- Carries one suction pad of a glass lifter in its frame arm and lets it float 5 mm either way.
- Datum: the back of the pad plate. The glass lies 23 mm in front of it.
- An M12 screw comes through the plate and reaches 17 mm past the datum.
- The arm's near face lies at 24 mm and its far face at 74.8 mm, with 20.5 mm holes in both walls.
- A spring of 27.4 mm inside diameter fills the 24 mm between plate and arm.
- Beyond the arm a second spring and its cap end at 101.8 mm. A 6 mm linch pin holds them there.
- A lift arm passes at 119.6 mm; stay clear of it with the float used up.
- Worst load: 5.9 kN sideways at the glass, or the same as a pull.
- 800 a year, outdoors.

The sideways load decides the material. With the pad floated 5 mm out, the bending moment at the end of the stem's 28 mm deep screw hole is 5,900 N × 51 mm = 301 N m. The hollow 20 mm section has 730 mm³ there and sees about 410 MPa. Ordinary structural steel would yield, so I turn it from 42CrMo4 and quench and temper it.

The foot is 26.5 mm in diameter and stands broad on the plate. It is 19 mm long, so its shoulder meets the arm after exactly 5 mm of float, and the spring fits round it. From there the stem is a plain 20 mm, with 0.5 mm of play in the arm's holes.

The foot is tapped M12 for 21 mm, deeper than the screw reaches. A 6.2 mm cross hole near the far end takes the linch pin. The stem ends at 112.3 mm; with 5 mm of float it still clears the lift arm by 2.3 mm. A centre hole in that end supports it in the lathe.

The part in CadQuery (millimetres):

```python
"""Pad stem. Stands on the plate's back; its shoulder ends the float toward the arm."""

import math
import cadquery as cq

CENTRE = 2.6
PAD_SCREW = 12
FLOAT, PAD_SPRING_L = 5, 24
STEM_D = 20
STOP_D = 26.5
STEM_THREAD, STEM_DRILLED = 21, 28
CAP_FLANGE = 3
LINCH_D = 6
ARM = 50.8


def half(profile):
    """Half the section of a turned piece, from (diameter, z) corners."""
    return cq.Workplane("XZ").polyline([(d / 2, z) for d, z in profile]).close()


def blind_thread(d, drill, thread, drilled, mouth, way):
    """Profile of a tapped blind hole, from the drill's point out to its mouth; way is the direction into the piece."""
    point = drill / 2 / math.tan(math.radians(70))
    return [(0, mouth + way * (drilled + point)), (drill, mouth + way * drilled), (drill, mouth + way * thread), (d, mouth + way * thread), (d, mouth)]


def centre_hole(mouth, way):
    """Profile of a 60 degree centre hole, from its mouth in to the axis."""
    return [(2 * CENTRE * math.tan(math.radians(30)), mouth), (0, mouth + way * CENTRE)]


LINCH_Z = 2 * PAD_SPRING_L + ARM + CAP_FLANGE + LINCH_D / 2
STEM_L = LINCH_Z + 7.5
STEM_PROFILE = [*blind_thread(PAD_SCREW, 10.2, STEM_THREAD, STEM_DRILLED, 0, 1), (STOP_D, 0), (STOP_D, PAD_SPRING_L - FLOAT), (STEM_D, PAD_SPRING_L - FLOAT),
                (STEM_D, STEM_L - 1), (STEM_D - 2, STEM_L), *centre_hole(STEM_L, -1)]
LINCH_HOLE = LINCH_D + 0.2
LINCH_HOLE_Z = LINCH_Z - (LINCH_HOLE - LINCH_D) / 2  # the spring holds the pin against the hole's far side

linch_hole = cq.Workplane("YZ", origin=(0, 0, LINCH_HOLE_Z)).circle(LINCH_HOLE / 2).extrude(STEM_D, both=True)

result = half(STEM_PROFILE).revolve(360, (0, 0, 0), (0, 1, 0)).cut(linch_hole)
```
